At the top of a lift mast we need a fixed point for the end of an encoder's measuring wire. The encoder rides on the fork carriage below, and the wire must hang plumb above it.

Zero is the front face of the mast's top cross-tie, at the tie's lower edge; x forward, z up.
- Tie: steel plate, 150 high (z 0 to 150).
- Wire: hangs at x = 191, pulls down with about 10 N. Its end fitting goes in a 6 mm hole.
- Fork carriage at the top of its travel: a plate passes at x = 240.
- Chain yoke at the top of its travel: reaches z = 65 close beside the wire.
- The mast's overall height ends at z = 153.

The reading should not shift by more than 0.5 mm through flexing. The mast shakes when the truck drives. One each on 150 trucks a year.

Only about 10 N pulls here, so stiffness and clearance decide, not strength. A straight cantilever is enough: S355 flat bar of 30 × 10, sawn to 206 mm, with one 6 mm hole at 191. It needs no cutting program and no bend, and it is welded by its end to the tie.

Under the wire's pull the bar bends 10 × 191³ / (3 × 210,000 × 2,500) = 0.04 mm, well inside the 0.5 mm allowed. Thin sheet would also carry the wire, but it would swing when the mast shakes.

The bar ends at x = 206, which leaves 34 mm to the carriage's plate and 12 mm of steel beyond the hole. Its flat side lies level, so the wire's end sits square in the hole. It can be placed near the top of the tie, high over the yoke and still below the mast's overall height.

The model, in OpenSCAD:

```openscad
// Wire anchor.
//
// x counts from the truck's steering axis, so the tie's front face lies at x = 675; z = 0 is the bar's underside.

$fn = 96;

SHELF_T = 10;
TIE_T = 10;
INNER_TIE = [665, 110];
FREE_ENCODER = [866, -80];
TIE_BACK = INNER_TIE[0] + TIE_T;

BAR_W = 30;
BAR_END = FREE_ENCODER[0] + 15;
WIRE_HOLE_D = 6;
eps = 0.01;

// holds the end of the carriage encoder's wire
module bar() {
    difference() {
        translate([TIE_BACK, -BAR_W / 2, 0])
            cube([BAR_END - TIE_BACK, BAR_W, SHELF_T]);
        translate([FREE_ENCODER[0], 0, -eps])
            cylinder(d = WIRE_HOLE_D, h = SHELF_T + 2 * eps);
    }
}

bar();
```
